On a cabinet door, this catch takes the wire loop of a draw latch and passes its pull, up to 145 N towards the door, into an acrylic panel. Measured from the line of its two M3 screws, which are 10.5 mm apart, the door's edge lies at 5.5 mm and the loop's crossbar at 9 mm, beyond the edge; the bar is 2.8 mm wire with 16 mm clear between its legs. While the latch is being worked the loop leans up to 29° away from the cabinet and must not slip off, yet a finger must be able to push it clear once it is slack. The M3 × 8 screws may go no more than 8 mm into the door. Cold, damp air and washing are normal; 3,000 a year.

The loop pulls 3.5 mm outside the door's edge, so the catch works as a short cantilever over that edge. A tongue 12 mm wide in 1.5 mm stainless sheet sees 145 × 3.5 / 4.5 = 113 N/mm², against a yield of about 205. Sheet of 1 mm would see 254 and bend. The tongue leaves 2 mm to each leg of the loop.

Its end turns outward by 55°. That is steeper than the loop's 29° lean, so the working loop stays on, and it is still a slope that a slack loop can be pushed over. The bend's inside radius equals the sheet thickness.

The plate is 26 mm long over its rounded tips (27 mm to the sharp corners they are drawn from) and round at the back. Prying puts 145 × 3.5 / 5.5 = 92 N on the two screws together, and they keep 6.5 mm of thread in the door. Blanks are laser-cut, then bent once.

The model, in OpenSCAD:

```openscad
// Keeper.

$fn = 96;

WIDTH = 304.8;
KEEPER_T = 1.5;
KEEPER_H = 27;
KEEPER_R = 1;
KEEPER_X = -146.4;
KEEPER_PITCH = 10.5;
KEEPER_NECK = 5;   // from the screws to the tongue's root
KEEPER_BULGE = 6;  // from the screws to the round edge
HOOK_W = 12;
HOOK_R = KEEPER_T;
HOOK_L = 2;
HOOK_OUT = 3;
HOOK_ANGLE = 55;  // holds the working loop, which leans 29 at most, and lets a finger push the open one off
HOOK_REACH = KEEPER_X + WIDTH / 2 + HOOK_OUT;  // from the screws to the loop's crossbar
M3_CLEAR = 3.4;

eps = 0.01;
ARC_STEPS = 48;

// Section of a bend that turns up from -x, and the flat after it; start lies on the inner face.
module bent_end(start, radius, angle, length, thickness) {
    centre = start + [0, radius];
    function on_arc(r, a) = centre - r * [sin(a), cos(a)];
    flat = length * [-cos(angle), sin(angle)];
    outer = radius + thickness;

    polygon(concat(
        [start + [eps, -thickness]],
        [for (i = [0 : ARC_STEPS]) on_arc(outer, angle * i / ARC_STEPS)],
        [on_arc(outer, angle) + flat, on_arc(radius, angle) + flat],
        [for (i = [ARC_STEPS : -1 : 0]) on_arc(radius, angle * i / ARC_STEPS)],
        [start + [eps, 0]]
    ));
}

// Outline with sharp corners, its tongue out to x = -reach.
module keeper_outline(reach) {
    bulge_r = (pow(KEEPER_H / 2, 2) + pow(KEEPER_BULGE, 2)) / (2 * KEEPER_BULGE);
    bulge_a = asin(KEEPER_H / 2 / bulge_r);
    tongue = [
        [-KEEPER_NECK, HOOK_W / 2], [-reach, HOOK_W / 2],
        [-reach, -HOOK_W / 2], [-KEEPER_NECK, -HOOK_W / 2]
    ];

    polygon(concat(
        tongue,
        [for (i = [0 : ARC_STEPS])
            let (a = bulge_a * (2 * i / ARC_STEPS - 1))
            [KEEPER_BULGE - bulge_r + bulge_r * cos(a), bulge_r * sin(a)]]
    ));
}

// The plate, and its tongue out to x = -reach.
module keeper_plate(reach) {
    difference() {
        intersection() {
            // round the tips, then the tongue's root
            offset(r = -KEEPER_R) offset(delta = KEEPER_R)
                offset(r = KEEPER_R) offset(delta = -KEEPER_R)
                    keeper_outline(reach + 2 * KEEPER_R);
            // the tongue's end stays square
            translate([-reach, -KEEPER_H / 2])
                square([reach + KEEPER_BULGE + 1, KEEPER_H]);
        }
        for (y = [-KEEPER_PITCH / 2, KEEPER_PITCH / 2])
            translate([0, y])
                circle(d = M3_CLEAR);
    }
}

union() {
    linear_extrude(KEEPER_T)
        keeper_plate(HOOK_REACH);
    rotate([90, 0, 0])
        linear_extrude(HOOK_W, center = true)
            bent_end([-HOOK_REACH, KEEPER_T], HOOK_R, HOOK_ANGLE, HOOK_L, KEEPER_T);
}
```
